Design the casing of a Roots vacuum booster, 200 a year. Datum: midway between the rotor axes, at mid-length; x along the rotors, y across, z up.

- Two two-lobe rotors, 260 across and 503.2 long, on y = ±84. Gaps: 0.3 at the tips, 0.8 in total at the ends.
- A bearing plate on each end: 5 mm O-ring at 147 radius round the axes; M12 screws at (y, z) = (±232.6, ±69.3), (±170.9, ±139.1), (±126.4, ±158.4), (±55, ±164); 12 mm dowels at (±246.4, 22.8), 20 deep.
- Ports: inlet ISO-F 250 upward at z = 217; outlets ISO-F 200 downward at z = -268 and sideways at y = -284, z = -148.
- Feet: 45-degree seats centred on (±216.2, -132.2), M20 screws at x = ±209.
- M16 lifting eyes at x = ±226, z = 203, for 765 kg; an M8 earth screw.

Vacuum inside, 1 bar outside. Dry, clean gas.

The two rotor bores, three ports and ducts between them suit a cored sand casting in cast iron. It is drafted both ways from y = 0, stress relieved, then faced and bored on a five-axis mill.

Tip and end gaps give bores of 260.6 and a length of 504. The gas openings stop at y = ±78, inside the axes at ±84, so the wall wraps each rotor for about 185 degrees and a lobe can close its pocket before it opens to the outlet.

The round wall is 20.7 thick. At its outermost line, outside pressure presses it with 0.1 x (84 + 151) / 20.7 = 1.1 MPa. The casing is oval, so the wall bends there too: as a plain oval without ribs or end plates, by about 700 N mm per mm of length, or 6 x 700 / 20.7² = 10 MPa. Together that is still little for cast iron; stiffness matters more, as the gaps are tenths of a millimetre. Five ribs at 75 pitch therefore stand out to 186 radius. The outer two end in the saddles for the feet.

A hood over the inlet forms a gallery that spreads gas along the rotors. End flanges, 28 thick, take the M12 threads, with beads behind the upper plate screws.

The model, in CadQuery:

```python
"""Casing."""

from math import cos, radians, sin, tan
import cadquery as cq

DRAFT = 1
SLOPE = tan(radians(DRAFT))
BREAK = 0.5  # x 45 degrees, on the cut edges that a hand meets
AXIS_Z, CENTRES = 343, 168
HALF_C = CENTRES / 2
AXES = [(-HALF_C, 0), (HALF_C, 0)]
CASING_L, SHELL_R, FLANGE_R, FLANGE_T = 504, 151, 181, 28
FACE_X = CASING_L / 2
RIBS, RIB_PITCH, RIB_R, RIB_TIP, RIB_ROOT = 5, 75, 186, 10, 14
EYE_X, EYE_Z = 226, 203  # slung from a spreader with upright legs, the eye at the motor end takes 650 of its 700 kg
HOOD_W, HOOD, GALLERY = 160, [(246, 182), (100, 206)], [(200, 168), (100, 184)]  # roof over the inlet
EARTH = (FACE_X - FLANGE_T / 2, HALF_C + FLANGE_R - 3, 0)  # bare flat for the earth screw
INLET_Z, OUTLET_Z, OUTLET_T, SIDE_Y, SIDE_Z = 217, -268, 32, -284, -148
DUCT_W, DUCT_FRONT, DUCT_Z = 299, -260, -266
DUCT_BACK, DUCT_WALL, DUCT_FLOOR, THROAT_W = 146, 18, -234, 156
PAD_R = 187
PAD_W = 84
PAD_ANGLE = 45
FOOT_SCREW_X = 209
SADDLE_X = 2 * RIB_PITCH - 4
ISO250 = {"od": 335, "circle": 310, "recess": 261, "bore": 250}  # ISO-F 250, 12 x M10
ISO200 = {"od": 285, "circle": 260, "recess": 213, "bore": 200}  # ISO-F 200, 12 x M10
PORT_SCREWS = 12
PORT_START = 15
RECESS_H = 4.5
PORTS = [(cq.Plane((0, 0, INLET_Z), (1, 0, 0), (0, 0, 1)), ISO250),
         (cq.Plane((0, SIDE_Y, SIDE_Z), (1, 0, 0), (0, -1, 0)), ISO200),
         (cq.Plane((0, 0, OUTLET_Z), (1, 0, 0), (0, 0, -1)), ISO200)]
TAPS = {6: (16, 20), 8: (15, 19), 10: (20, 24), 12: (24, 29), 16: (32, 38), 20: (35, 42)}  # depths of thread and drill
ROTOR_D = 260
TIP_GAP = 0.3
BORE_D = ROTOR_D + 2 * TIP_GAP
SCREW_R = 164
DOWEL_D = 12
DOWEL_L = 40
DOWEL_SLIP = DOWEL_D + 0.03


def polar(r, angle, about=(0, 0)):
    return about[0] + r * cos(radians(angle)), about[1] + r * sin(radians(angle))


def quartered(*points):
    return [(sx * x, sy * y) for x, y in points for sx in (1, -1) for sy in (1, -1)]


COVER_SCREWS = quartered(polar(SCREW_R, 25, AXES[1]), polar(SCREW_R, 58, AXES[1]), (55, SCREW_R))
PLATE_SCREWS = quartered(polar(SCREW_R, 75, AXES[1]))
DOWELS = [polar(SCREW_R, 8, AXES[1]), polar(SCREW_R, 172, AXES[0])]  # above the middle, to fit one way up
PAD = polar(PAD_R, 180 + PAD_ANGLE, AXES[0])
PAD_TOP, PAD_LOW = polar(PAD_W / 2, 90 + PAD_ANGLE, PAD), polar(PAD_W / 2, PAD_ANGLE - 90, PAD)
PAD_WAY = polar(1, 180 + PAD_ANGLE)


def facing(at, way):
    """A plane with its x along the casing."""
    return cq.Plane(at, (1, 0, 0), way)


def placed(tool, plane, points=((0, 0),)):
    """Copies of a tool at these points of a plane."""
    places = [plane.location * cq.Location(cq.Vector(x, y, 0)) for x, y in points]
    return cq.Workplane(obj=cq.Compound.makeCompound([tool.val().moved(place) for place in places]))


def turned(profile):
    """A solid of revolution about z, from (diameter, z) corners."""
    return (cq.Workplane("XZ").polyline([(d / 2, z) for d, z in profile]).close()
            .revolve(360, (0, 0, 0), (0, 1, 0)))


def tapped(d, pitch):
    """A tapped hole over its core drill, from z = 0 down."""
    thread, depth = TAPS[d]
    core = round(d - pitch, 1)
    return turned([(0, 0), (0, -depth - 0.3 * core), (core, -depth), (core, -thread), (d, -thread), (d, 0)])


def rims(part, *planes):
    """The outer edges of the faces that lie in these planes."""
    faces = [f for f in part.faces("%PLANE").vals() for plane in planes
             if abs(f.normalAt().dot(plane.zDir)) > 0.9999 and abs(plane.toLocalCoords(f.Center()).z) < 0.01]
    return [e for f in faces for e in f.outerWire().Edges()]


def gable(roof):
    """An upright outline along the casing, from the right half of its roof."""
    half = [(roof[0][0], 0), *roof]
    return cq.Workplane("XZ").polyline([*half, *[(-x, z) for x, z in half[::-1]]]).close()


def casing_body(stock=0):
    """The outside of the casing, drafted both ways from y = 0, with stock on its machined faces."""
    end = FACE_X + 2 * stock
    crest = [(-FACE_X + FLANGE_T, FLANGE_R), (-FACE_X + FLANGE_T + 2, SHELL_R)]
    for k in range(RIBS):
        x = (k - RIBS // 2) * RIB_PITCH
        crest += [(x - RIB_ROOT / 2, SHELL_R), (x - RIB_TIP / 2, RIB_R), (x + RIB_TIP / 2, RIB_R), (x + RIB_ROOT / 2, SHELL_R)]
    crest += [(-x, r) for x, r in crest[1::-1]]
    wall = (cq.Sketch()
            .polygon([(-end, 0), (end, 0), (end, FLANGE_R), *crest[::-1], (-end, FLANGE_R), (-end, 0)])
            .vertices("not (<X or >X)").fillet(4.5))
    side, top = DUCT_W / 2, SIDE_Z + DUCT_W / 2
    duct = (cq.Sketch()
            .polygon([(-side, DUCT_Z), (side, DUCT_Z), (side, top), (-side, top), (-side, DUCT_Z)])
            .vertices(">Y").fillet(DUCT_W / 2 - 1)
            .reset().vertices("<Y").fillet(24))
    bead_y, bead_z = PLATE_SCREWS[0]
    # behind the upper plate screws
    bead = (turned([(0, -bead_y - 16), (30, -bead_y - 16), (37, 0), (30, bead_y + 16), (0, bead_y + 16)])
            .edges(">Z or <Z").fillet(10))

    # the feet bear on these
    half = [polar(45, 25, PAD_TOP), *[polar(stock, 180 + a, at) for a, at in ((25, PAD_TOP), (0, PAD_LOW))]]
    keel = (0, PAD_LOW[1] - 4)
    saddles = (cq.Workplane("XZ").pushPoints([(-FACE_X, 0), (FACE_X, 0)])
               .rect(2 * (FACE_X - SADDLE_X), 3 * FLANGE_R)
               .extrude(-SIDE_Y, both=True, taper=DRAFT)
               .intersect(cq.Workplane("YZ").polyline([*half, keel, *[(-y, z) for y, z in half[::-1]]]).close()
                          .extrude(end, both=True)))

    section = cq.Workplane(cq.Plane((0, HALF_C, 0), (1, 0, 0), (0, -1, SLOPE))).placeSketch(wall)
    roof = section.extrude(HALF_C + 5)
    body = (section.revolve(180 - 2 * DRAFT, (0, 0, 0), (-1, 0, 0))
            .union(roof)
            .union(roof.mirror("XY"))
            .union(cq.Workplane().box(2 * end, CENTRES, SHELL_R))
            .intersect(cq.Workplane().box(2 * CASING_L, CASING_L, CASING_L, centered=(True, False, True)))
            .mirror("XZ", union=True))

    # the outer ribs end in the saddles
    below = (cq.Workplane("YZ").polyline([half[-1], keel, (-half[-1][0], half[-1][1]), (0, -AXIS_Z)]).close()
             .extrude(RIB_ROOT, both=True))
    for x in (-2 * RIB_PITCH, 2 * RIB_PITCH):
        body = body.cut(below.translate((x, 0, 0)))

    # inlet neck
    body = body.union(cq.Workplane(origin=(0, 0, INLET_Z + 2 * stock)).circle(ISO250["od"] / 2).extrude(-INLET_Z / 2))
    body = body.union(gable(HOOD).extrude(HOOD_W / 2, both=True, taper=DRAFT))
    body = body.union(cq.Workplane(origin=(0, 0, EYE_Z + stock)).pushPoints([(-EYE_X, 0), (EYE_X, 0)])
                      .circle(21).extrude(-EYE_Z / 2))
    body = body.union(placed(bead, facing((0, 0, bead_z), (0, 1, 0)), [(FLANGE_T - FACE_X, 0), (FACE_X - FLANGE_T, 0)]))
    body = body.union(cq.Workplane("XZ").placeSketch(duct).extrude(-DUCT_FRONT, taper=DRAFT))
    body = body.union(cq.Workplane("XZ").placeSketch(duct).extrude(-DUCT_BACK, taper=DRAFT)
                      .faces(">Y").edges().fillet(14))

    # ledge between the duct and the outer ribs
    body = body.union(cq.Workplane("YZ")
                      .polyline([half[0], polar(8, 25, PAD_TOP), polar(12, 90, PAD_LOW), (-HALF_C, -SHELL_R)]).close()
                      .extrude(2 * RIB_PITCH + 2, both=True))
    for (plane, port), proud in zip(PORTS[1:], (stock, 2 * stock)):
        flange = turned([(0, -OUTLET_T), (port["od"] + 2 * OUTLET_T * SLOPE, -OUTLET_T),
                         (port["od"] - 2 * proud * SLOPE, proud), (0, proud)])
        body = body.union(placed(flange, plane))
    return body.union(saddles)


def gas_passages():
    """The cored ways from the three ports to the throats; the wall wraps each rotor for over half a turn."""
    inside = DUCT_W - 2 * DUCT_WALL
    gallery = gable(GALLERY).extrude(HOOD_W / 2 - DUCT_WALL, both=True).edges().fillet(12)
    ways = (cq.Workplane(origin=(0, (DUCT_FRONT + DUCT_BACK) / 2, DUCT_FLOOR))
            .box(inside, DUCT_BACK - DUCT_FRONT - 2 * DUCT_WALL, 118, centered=(True, True, False))
            .edges().fillet(12))
    for (plane, port), depth in zip(PORTS, (100, 130, 60)):  # the side port ends short of the bottom port's screw holes
        ways = ways.union(cq.Workplane(plane).circle(port["bore"] / 2).extrude(-depth))
    ways = ways.cut(cq.Workplane("YZ").slot2D(CENTRES + 2 * SHELL_R - 4, 2 * SHELL_R - 4).extrude(FACE_X, both=True))
    throat = (cq.Workplane(origin=(0, 0, -SHELL_R)).circle(ISO250["bore"] / 2).extrude(2 * SHELL_R)
              .intersect(cq.Workplane().box(inside, THROAT_W, 2 * SHELL_R)))
    return ways.union(throat).union(gallery)


body = casing_body()
ends = [cq.Plane((way * FACE_X, 0, 0), (0, way, 0), (way, 0, 0)) for way in (1, -1)]
pads = [facing((0, way * PAD[0], PAD[1]), (0, way * PAD_WAY[0], PAD_WAY[1])) for way in (1, -1)]
eyes = facing((0, 0, EYE_Z), (0, 0, 1))
body = body.newObject(rims(body, *ends, *pads, eyes, *[plane for plane, _ in PORTS])).chamfer(BREAK)
body = body.cut(gas_passages())
for y, z in AXES:
    body = body.cut(cq.Workplane("YZ", origin=(-FACE_X, y, z)).circle(BORE_D / 2).extrude(CASING_L))

for plane, port in PORTS:
    recess = turned([(0, 0), (0, -RECESS_H - BREAK), (port["bore"], -RECESS_H - BREAK),
                     (port["bore"] + 2 * BREAK, -RECESS_H), (port["recess"], -RECESS_H), (port["recess"], 0)])
    screws = [polar(port["circle"] / 2, PORT_START + k * 360 / PORT_SCREWS) for k in range(PORT_SCREWS)]
    body = body.cut(placed(recess, plane)).cut(placed(tapped(10, 1.5), plane, screws))

dowel_hole = cq.Workplane().circle(DOWEL_SLIP / 2).extrude(-(DOWEL_L / 2 + 2))
for tool, plane, points in [
    (tapped(12, 1.75), ends[0], COVER_SCREWS + PLATE_SCREWS),
    (dowel_hole, ends[0], DOWELS),
    (tapped(20, 2.5), pads[0], [(-FOOT_SCREW_X, 0), (FOOT_SCREW_X, 0)]),
    (tapped(16, 2), eyes, [(EYE_X, 0)]),
]:
    holes = placed(tool, plane, points)
    body = body.cut(holes).cut(holes.rotate((0, 0, 0), (0, 0, 1), 180))

earth = facing(EARTH, (0, 1, 0))
body = body.cut(cq.Workplane(earth).box(80, 80, 5, centered=(True, True, False)))
body = body.cut(placed(tapped(8, 1.25), earth))

result = body
```
